Until the utility fits a transformer, this removable link must carry one phase's 1,200 A between an upper and a lower copper terminal in a 480 V outdoor cabinet; there are three, so 1,200 a year. A bar-type transformer takes its place on the same studs, but for one that clamps itself on a 60 × 10 mm bar the link stays and carries it. Measured from the link's middle, it goes on M12 studs at 87.3 and 131.75 mm toward each end, all on one centreline, whose nuts press through 30 mm washers; the same phase's lugs start 40 mm to the right of this line, and the next phase's lug stands 64 mm to the left, with 25 mm of air required. A 50 kA fault loads it sideways with 9.7 kN per metre.

The link only has to conduct, fit four studs, take a clamped transformer and come off again, so it is a straight copper flat, sawn and jig drilled. Tin protects the joint faces from damp air.

Its section is 60 × 10 mm, as the clamped transformer needs. That gives 1,200 / 600 = 2.0 A/mm², and 1,200 / ((60 − 14.3) × 10) = 2.6 beside a stud hole; the temperature rise is to be tested. Half its width is 30 mm, which leaves 10 mm to its own lugs and 34 mm of air to the next phase's.

The holes are 14.3 mm, 1.15 mm loose all round an M12 stud, because the four studs stand in two separate terminals and will not line up exactly. The bar is 305 mm long and ends 20.75 mm past the outer studs, so the washers' 15 mm radius is fully seated.

Between the inner studs, 174.6 mm apart, the fault bends it edgeways with 9.7 × 174.6² / 8 = 37,000 N mm. Over 6,000 mm³ that is 6 MPa, so the transformer's clamp and the current decide the section, not strength.

The part in build123d (millimetres):

```python
"""Primary bar. Links the pads until a bar-type CT takes its place on the same studs, or carries a CT that clamps itself on a 60 x 10 bar."""

from build123d import *

LINK_W, LINK_T, LINK_L = 60, 10, 305  # primary bar, the length of an ANSI C12.11 bar-type CT
NEMA_PITCH = 44.45
NEMA_HOLE = 14.3
CT_X, CT_STUD = -102, 87.3  # CT_X is from the lugs' centreline, with room for a bar 76 wide and a body 150 wide and 105 long
CT_STUDS = [(CT_X, CT_STUD), (CT_X, CT_STUD + NEMA_PITCH)]
UP = (Align.CENTER, Align.CENTER, Align.MIN)


def both_ends(points):
    """Points at the line end of a pole, then their mirror images at the load end."""
    return [(x, s * y) for s in (1, -1) for x, y in points]


with BuildPart() as bar:
    Box(LINK_W, LINK_L, LINK_T, align=UP)
    with Locations(*[(0, y) for _, y in both_ends(CT_STUDS)]):
        Hole(NEMA_HOLE / 2)

result = bar.part
```
